- Ties a left and a right landing leg of a 26 kg drone together, 91 mm above the ground, so that they can't spread.
- At each end a split clamp fitting takes it: 16 mm bore, 20 mm long, with a stop at its inner end. The two stops are 521.7 mm apart.
- A tail-first landing at 2 g puts up to 320 N of tension on the rear brace and 200 N of compression on the front one.
- It must go in sideways while the legs stay in place.
- Crop stubble, mud and spray.
- 800 a year.

The fittings set the diameter and the length; what is left to choose is the metal and the wall. A 16 x 1 mm tube in 6061-T6 has 47 mm² of section, so 320 N of tension is only 7 MPa.

Compression asks more of a slender part. The tube's second moment is 1,331 mm⁴, and it buckles at π² × 69,000 × 1,331 / 521.7² = 3.3 kN, far above 200 N. A solid rod would weigh four times as much for strength that nothing here uses. The tube weighs 66 g.

It is sawn square to 521.7 mm, so both ends meet their stops and set the legs' distance during assembly. There are no holes: the clamps grip the plain surface, and a contractor can cut a replacement from stock tube. Anodising protects it from spray and mud.

The part in FreeCAD (millimetres):

```python
"""Brace."""

import math
import FreeCAD as App
import Part
from FreeCAD import Vector


def sin(angle):
    return math.sin(math.radians(angle))


def cos(angle):
    return math.cos(math.radians(angle))


ARM_Z = 578
PLATE_T = 4
HUB_GAP = 46
FLOOR_Z = ARM_Z - HUB_GAP / 2
BELLY_Z = FLOOR_Z - PLATE_T
SKID_D, GEAR_WALL = 16, 1
LEG_TOP, LEG_SPLAY, LEG_RAKE = (53, 91), 22, 1.2
BRACE_Z = 91
LEG_TILT = math.degrees(math.acos(cos(LEG_SPLAY) * cos(LEG_RAKE)))
BRACE_TEE = dict(seat=16)


def tube(d, wall, length):
    """Along x from 0."""
    outer = Part.makeCylinder(d / 2, length, Vector(0, 0, 0), Vector(1, 0, 0))
    bore = Part.makeCylinder(d / 2 - wall, length + 2, Vector(-1, 0, 0), Vector(1, 0, 0))
    return outer.cut(bore)


def leg_way(sx, sy):
    return Vector(sx * sin(LEG_RAKE), sy * sin(LEG_SPLAY) * cos(LEG_RAKE), -cos(LEG_SPLAY) * cos(LEG_RAKE))


def leg_point(sx, sy, z):
    return Vector(sx * LEG_TOP[0], sy * LEG_TOP[1], BELLY_Z) + leg_way(sx, sy) * ((BELLY_Z - z) / cos(LEG_TILT))


BRACE_L = 2 * (leg_point(1, 1, BRACE_Z).y - BRACE_TEE["seat"])


def make_brace():
    return tube(SKID_D, GEAR_WALL, BRACE_L)


result = make_brace()
Part.show(result)
```
